Outer half of a walking toy robot's right thigh, which swings about 7° each way. 200,000 a year. Origin: hip axis at the seam with the inner half; z is outward.

- Hip pin: 4 mm, to z 12, with a 6.2 collar from z 0.15 to 1.35. A 10 N pull at the foot, 157 below, puts about 70 N across its outer end.
- Knee axis: 7 ahead, 41 below. The inner half brings a 6.6 journal to z 8.6 with a 4.1 spigot 1 mm longer, bored for a 2.6 screw. The shin's tongue turns on it, z 0.2 to 8.4.
- Inner half's post: 0.5 ahead, 23 below, with the same spigot from the seam.
- A strut hangs inside the thigh from 21.5 behind the hip, out to z 9.
- The shin's top is 54.5 below, beside the tongue 50. From 48 down, a knee guard leaves z 14.7.

The other leg blocks a screwdriver from inside.

The strut has to move inside the thigh, so this half is an open shell: black ABS, injection moulded, with 1.6 mm walls and an open lower end.

A boss carries the hip pin. It starts at z 1.5, just clear of the pin's collar, and so keeps the pin's collar between the halves. The bore is 4.15 mm and straight only from z 9.6 to 12.6. Bearing that far out gives the pin the longest lever against a sideways pull; 70 N on 4 × 2.1 mm is about 8 MPa.

At the knee a face at z 8.6 meets the journal's end, and its socket takes the spigot. The journal is then held at both ends, and the tongue has 0.2 mm each side. A second tower meets the inner half's post. Both screws go in from outside, where a driver can reach.

The lower edge is cut back above the shin and its tongue, so the knee can bend. Fin, block and panel on the outside are drafted for a straight pull.

CAD program (CadQuery, mm):

```python
"""Right outer thigh. x runs backward and y is the height above the floor, so the hip axis lies at (-12, 157); z = 0 is the seam.
It is drawn as the left one, with z outward, and mirrored at the end: in the result, outward is -z."""

import math
import cadquery as cq

WALL, DRAFT, PIN_DRAFT, CROWN = 1.6, 1.0, 0.6, 55.0  # ribs and bosses hang from the height CROWN
RUNNING = 0.15
SPIGOT_LENGTH = 1.0
HEAD_SEAT = 2.6
SCREW_26 = dict(spigot=4.1, clear=2.8, bore=5.5, tower=8.0, reach=SPIGOT_LENGTH, seat=HEAD_SEAT)


def rect(x0, x1, y0, y1):
    return [(x0, y0), (x1, y0), (x1, y1), (x0, y1)]


def falling(points):
    """An outline at the knee's collar, which falls 1 in 10 toward the back."""
    return [(x, y - max(x + 24, 0) / 10) for x, y in points]


HIP = (-12, 157)
KNEE = (-19, 116)
HIP_PIN = 4.0
THIGH_Z = 14.0
THIGH_END = 106.8
THIGH = [(-27, 174.5, 15), (3, 174.5, 20), (17, 168, 8), (16.5, 142, 60), (10.5, 96, 3), (-24.5, 96, 3), (-26.4, 135, 60)]
THIGH_CROWN = [(-20, 166, 9), (2.5, 166, 14), (10, 162.5, 5), (10, 142, 60), (5.5, 97.5, 2), (-18.5, 97.5, 2), (-20, 135, 60)]
THIGH_FIN = [(10, [(-16.6, 171.4), (2, 171.4), (2, 128), (-16, 128)]), (20, [(-14, 167), (-2, 167), (-2, 140), (-13, 140)]),
             (22.2, [(-12, 165.6), (-4, 165.6), (-4, 160), (-11.5, 160)])]
THIGH_PANEL = [(0, [(-27.9, 161.5), (-27.1, 135), (-26.4, 126), (-21, 126), (-21, 161.5)]),
               (7, [(-26.9, 161.2), (-26.2, 135), (-25.4, 126.2), (-21.2, 126.2), (-21.2, 161.2)]),
               (10.6, [(-24.9, 159), (-24.3, 135), (-23.4, 126.5), (-21.4, 126.5), (-21.4, 159)])]
THIGH_PLATE = [(126.8, -1), (147, -1), (146.7, 5), (127, 6.8)]  # height, and distance from the seam
THIGH_RIBS = [(155.6, 4.6), (151, 4.6), (142.8, 3.2), (138.7, 3.7), (134.6, 4.2), (130.5, 4.7)]
THIGH_BLOCK, THIGH_BLOCK_Z = [(8, 136), (15, 136), (16.6, 132.5), (15.6, 97), (8, 97)], 9.2
THIGH_SCREW = (-12.5, 134)  # this one and the knee's go in from outside, where the other leg is not in the driver's way
KNEE_BOSS_D = 12.5
KNEE_BOSS_Z = 16.8
TONGUE_Z = (2.8, 5.4)
KNEE_CHEEK = sum(TONGUE_Z) + 0.4  # the outer thigh's face beside the tongue


def outline(points, z=0.0, inset=0.0, r=0.0, least=0.3):
    """A closed wire at height z, moved in by inset, with its corners rounded."""
    if sum(a[0] * b[1] - a[1] * b[0] for a, b in zip(points, [*points[1:], points[0]])) < 0:
        points = points[::-1]
    at, n = [complex(*p[:2]) for p in points], len(points)
    way = [(b - a) / abs(b - a) for a, b in zip(at, [*at[1:], at[0]])]
    bend = [way[k] / way[k - 1] for k in range(n)]
    turn = [math.atan2(b.imag, b.real) for b in bend]
    at = [at[k] + 1j * way[k - 1] * inset * complex(1, math.tan(turn[k] / 2)) for k in range(n)]
    radii = [p[2] if len(p) > 2 else r for p in points]
    reach = [q and max(q - inset * math.copysign(1, t), least) * math.tan(abs(t) / 2) for q, t in zip(radii, turn)]
    fit = [min(1, 0.9 * abs(at[(k + 1) % n] - at[k]) / (reach[k] + reach[(k + 1) % n] or 1e-9)) for k in range(n)]
    reach = [reach[k] * min(fit[k - 1], fit[k]) for k in range(n)]
    edges, space = [], lambda p: cq.Vector(p.real, p.imag, z)
    for k in range(n):
        enter, leave, onward = at[k] - way[k - 1] * reach[k], at[k] + way[k] * reach[k], (k + 1) % n
        if reach[k]:
            edges.append(cq.Edge.makeTangentArc(space(enter), cq.Vector(way[k - 1].real, way[k - 1].imag, 0), space(leave)))
        edges.append(cq.Edge.makeLine(space(leave), space(at[onward] - way[k] * reach[onward])))
    return cq.Wire.assembleEdges(edges)


def taper(height, draft=DRAFT):
    return abs(height) * math.tan(math.radians(draft))


def group(*bodies):
    """Several bodies on one workplane."""
    return cq.Workplane().newObject([s for body in bodies for s in body.solids().vals()])


def pad(points, z0, z1, r=0.0, edge=0.0, draft=DRAFT, inset=0.0):
    """A drafted block that narrows from z0 to z1, where its edge is rounded."""
    wires = [outline(points, z0, inset, r), outline(points, z1, inset + taper(z1 - z0, draft), r, edge + 0.2)]
    body = cq.Workplane(obj=cq.Solid.makeLoft(wires, True))
    return body.faces(">Z").edges().fillet(edge) if edge else body


def tiers(levels, wall=0.0, r=2.0):
    """A faceted body through levels; with wall, the room inside it, open below."""
    return cq.Workplane(obj=cq.Solid.makeLoft([outline(points, z - wall, wall, r, 0.2) for z, points in levels], True))


def dome(base, top, z0, z1, wall=0.0, n=2.4):
    """A smooth body from the outline base to the flat top; n: 2 is elliptical, 4 full. With wall, the room inside it."""
    wires, last, low = [], math.radians(84), z0 - wall / 2
    for angle in (last * k / 8 for k in range(9)):
        spoke = (math.cos(angle) ** n + math.sin(angle) ** n) ** (-1 / n)
        rise = min(spoke * math.sin(angle), 1)
        shrink = 0.9 * (1 - spoke * math.cos(angle)) / (1 - math.cos(last)) + 0.1 * rise
        points = [tuple(a + (b - a) * shrink for a, b in zip(p, q)) for p, q in zip(base, top)]
        wires.append(outline(points, low + (z1 - wall - low) * rise, wall * (1 - 0.6 * shrink)))
    return cq.Workplane(obj=cq.Solid.makeLoft(wires))


def peg(x, y, d, z0, z1, edge=0.0):
    """A round pin or hole, d across at z0, that narrows toward z1."""
    cone = cq.Solid.makeCone(d / 2, d / 2 - taper(z1 - z0, PIN_DRAFT), abs(z1 - z0), cq.Vector(x, y, z0),
                             cq.Vector(0, 0, math.copysign(1, z1 - z0)))
    body = cq.Workplane(obj=cone)
    return body.faces(">Z").edges().fillet(edge) if edge else body


def turned(profile, x, y):
    """A profile of (radius, height) corners revolved about the upright axis through (x, y)."""
    return cq.Workplane("XZ", origin=(x, y, 0)).polyline(profile).close().revolve(360, (0, 0, 0), (0, 1, 0))


def bore(x, y, d, z0, z1, land, lead):
    """A bore that is d across and straight from land to its floor, z1. Draft and a chamfer lead in from z0."""
    mouth = d / 2 + taper(z0 - land, PIN_DRAFT)
    return turned([(0, z0 - 0.2), (mouth + lead + 0.2, z0 - 0.2), (mouth, z0 + lead), (d / 2, land), (d / 2, z1), (0, z1)], x, y)


def rib(points, z=0.0, r=0.0):
    """A rib that hangs from a shell's crown and has this outline at its end, z; it is taken out of the shell's room."""
    return pad(points, CROWN, z or -3, r, inset=-taper(CROWN - z, PIN_DRAFT), draft=PIN_DRAFT)


def boss(place, d, z=0.0):
    """A round boss that hangs from the crown to z."""
    return peg(*place, d + 2 * taper(CROWN - z, PIN_DRAFT), CROWN, z or -3)


def hole(x, y, d, z0, z1):
    """A cored hole, d across at its mouth z0."""
    return peg(x, y, d, z0 - math.copysign(0.5, z1 - z0), z1)


def tower_bore(place, size, z=0.0):
    """Socket for the spigot, clearance hole and head bore of a tower whose end lies at z."""
    socket, head, clear, floor, seat = size["spigot"] / 2 + 0.1, size["bore"] / 2, size["clear"] / 2, z + size["reach"] + 0.1, z + size["seat"]
    profile = [(0, z - 1), (socket, z - 1), (socket, floor), (clear, floor), (clear, seat), (head, seat),
               (head + taper(CROWN, PIN_DRAFT), seat + CROWN), (0, seat + CROWN)]
    return turned(profile, *place)


def thigh_shell(lump, hollow, bosses, knee_z):
    """The thigh half without its bores. The knee's boss stands from knee_z outward."""
    (x, y), panel = KNEE, tiers(THIGH_PANEL, r=0.6)
    room = (
        dome(THIGH, THIGH_CROWN, 0, THIGH_Z, WALL, n=3)
        .union(group(pad([(4 if u < 10 else u, v) for u, v in THIGH_BLOCK], -1, THIGH_BLOCK_Z - WALL, inset=WALL), hollow))
        .cut(group(*bosses, rib(rect(x - 10, x + KNEE_BOSS_D / 2 - 0.3, y - 15, y + KNEE_BOSS_D / 2 - 0.3), r=5)))
    )
    plate = (
        cq.Workplane("YZ", origin=(-30, 0, 0)).polyline(THIGH_PLATE).close().extrude(6)
        .edges(cq.selectors.NearestToPointSelector((-27, 146.7, 5))).fillet(1.2)
    )
    front_ribs = [pad(rect(-28.8 + (161 - v) * 0.033, -26, v, v + 2), 0, wide, 0.4, draft=4) for v, wide in THIGH_RIBS]
    back_ribs = [pad(rect(14, 17.1 - (132 - v) * 0.045, v, v + 1.4), 0, 5.4, 0.4, draft=4) for v in (127, 122.6, 118.2)]
    below = pad([(-35, 109.6), (-14.5, 109.4), *falling([(-9.5, THIGH_END), (25, THIGH_END)]), (25, 90), (-35, 90)], -1, 20, inset=-0.1,
                draft=-PIN_DRAFT)
    return (
        dome(THIGH, THIGH_CROWN, 0, THIGH_Z, n=3)
        .union(group(panel, pad(THIGH_BLOCK, 0, THIGH_BLOCK_Z, 1.5, 1.2), lump, peg(x, y, KNEE_BOSS_D, 0, KNEE_BOSS_Z, 1.5)))
        .union(panel.translate((-0.4, 0, 0)).intersect(plate))
        .union(group(*front_ribs))
        .union(group(*back_ribs))
        .cut(group(room, below))
        .cut(pad(rect(x - 10, x + 7, y - 15, y + 6.6), -1, knee_z, 2))
    )


def make_left_outer_thigh():
    """Has the outer bearing of the hip pin, and the socket for the end of the knee's journal"""
    collar, cheek = 1.5, KNEE_CHEEK
    shell = thigh_shell(tiers(THIGH_FIN, r=1.2), tiers(THIGH_FIN, WALL, 1.2),
                        [boss(THIGH_SCREW, SCREW_26["tower"]), boss(HIP, HIP_PIN + 3.4, collar)], cheek)
    return shell.cut(group(
        tower_bore(THIGH_SCREW, SCREW_26),
        tower_bore(KNEE, SCREW_26, cheek),
        hole(*KNEE, 7, KNEE_BOSS_Z, 13.8),
        bore(*HIP, HIP_PIN + RUNNING, collar, 12.6, 9.6, 0.5),
        hole(*HIP, HIP_PIN - 0.6, 12.6, 17.6),
    ))


shape = make_left_outer_thigh()

result = shape.mirror("XY")
```
